- The part closes the far end of a slide's extruded base and carries a small sensor bracket.
- Position zero is the centre of the base's underside at its end face: y across, z up.
- Base end: 140 wide, 36 high, with M5 threads at (±33.5, 9) and (±61, 18). Its underside rests on a flat machine bed.
- M6 square nuts, 10 wide, must slide into the base's slots at y = ±48, up to z = 8.8, after assembly.
- Sensor bracket: three M3 screws at y = −18, −30 and −42, z = 48, on the face toward the table. A bearing housing behind that face reaches z = 43.
- Small fittings may be screwed to the side edges with M3.
- No share of the drive thrust. Indoors, dry.
- Quantity: 600 a year.

The sensor bracket sets the height. Its screws sit at z = 48, so I carry the plate up to 60, but only 106 mm wide there; below z = 37 it keeps the base's full 140 mm. The outline steps in through a 6.5 mm inside radius, so one cutter goes round it from one side.

I mill it from 6061-T6 flat bar, 16 mm thick, and anodise it. That thickness sinks the four M5 heads 5.5 mm deep and leaves room for M3 threads 6 mm deep in the side edges, at z = 7 and 31. The bracket's threads are 8 mm deep and blind.

Notches 14 wide and 10.5 high pass the square nuts. Nothing locates the plate except its screws: it is set flush with the base's underside on a flat bench, which is good enough for a part outside the thrust path.

The part in CadQuery (millimetres):

```python
"""Tail plate."""

import math
import cadquery as cq

PITCH = {3: 0.5, 4: 0.7, 5: 0.8, 6: 1.0}
CLEAR = {3: 3.4, 4: 4.5, 5: 5.5, 6: 6.6}
CBORE = {4: (7.5, 4.5), 5: (9.5, 5.5)}
THREAD_DEPTH = {3: 8, 4: 10, 5: 12, 6: 8}  # blind threads
WIDTH = 140
BASE_H = 36
PORTS = [(side * y, z) for side in (1, -1) for y, z in ((33.5, 9), (61, 18))]  # M5 screw ports
RAIL_Y = 48
PLATE_T, INSIDE_R = 16, 6.5
TAIL_OUTLINE = [(WIDTH / 2, 0, 4), (WIDTH / 2, BASE_H + 1, 3), (53, 43, INSIDE_R), (53, 60, 3)]
NOTCH_W, NOTCH_H, NOTCH_R = 14, 10.5, 4.5  # the mounting nuts slide through into the foot slots
ACCESSORY_HOLES = [(y, 48) for y in (-18, -30, -42)]  # M3
SIDE_HOLE_ZS, SIDE_HOLE_DEPTH = (7, 31), 6  # M3


def symmetric(half):
    return half + [(-y, z) for y, z in reversed(half)]


def drilled(tapped):
    """Depth of the core hole under a blind thread."""
    return THREAD_DEPTH[tapped] + 3 * PITCH[tapped]


def blind_hole(d, depth, mouth_d=0, mouth_depth=0, point=140):
    """A drilled hole with its point, and a tapped or reamed mouth, down from z = 0."""
    mouth = [(mouth_d / 2, 0), (mouth_d / 2, -mouth_depth), (d / 2, -mouth_depth)] if mouth_d else [(d / 2, 0)]
    return turned([(0, 0), *mouth, (d / 2, -depth), (0, -depth - d / 2 / math.tan(math.radians(point / 2)))])


def tapped_hole(m):
    return blind_hole(m - PITCH[m], drilled(m), m, THREAD_DEPTH[m])


def turned(profile):
    """A solid of revolution about z from (radius, z) corners."""
    return cq.Workplane("XZ").polyline(profile).close().revolve(360, (0, 0, 0), (0, 1, 0))


def plate_blank(half):
    blank = cq.Workplane("YZ").polyline(symmetric([(y, z) for y, z, _ in half])).close().extrude(PLATE_T)
    for y, z, radius in half:
        corners = blank.edges("|X").filter(
            lambda e: math.dist((abs(e.Center().y), e.Center().z), (y, z)) < 0.01
        )
        blank = corners.fillet(radius)
    return blank


def end_plate(half, screws):
    """The base's underside is at z = 0, the plate's inner face at x = 0."""
    notches = (
        cq.Workplane("YZ")
        .pushPoints([(RAIL_Y, 0), (-RAIL_Y, 0)])
        .rect(NOTCH_W, 2 * NOTCH_H)
        .extrude(PLATE_T)
        .edges("|X")
        .fillet(NOTCH_R)
    )
    return (
        plate_blank(half)
        .cut(notches)
        .copyWorkplane(cq.Workplane("YZ", origin=(PLATE_T, 0, 0)))
        .pushPoints(screws)
        .cboreHole(CLEAR[5], CBORE[5][0], CBORE[5][1])
    )


plate = end_plate(TAIL_OUTLINE, PORTS)

accessory_hole = tapped_hole(3).rotate((0, 0, 0), (0, 1, 0), -90)
for y, z in ACCESSORY_HOLES:
    plate = plate.cut(accessory_hole.translate((0, y, z)))

side_hole = blind_hole(3 - PITCH[3], SIDE_HOLE_DEPTH + 3 * PITCH[3], 3, SIDE_HOLE_DEPTH)
for s in (1, -1):
    for z in SIDE_HOLE_ZS:
        plate = plate.cut(
            side_hole.rotate((0, 0, 0), (1, 0, 0), -s * 90).translate((PLATE_T / 2, s * WIDTH / 2, z))
        )

result = plate
```
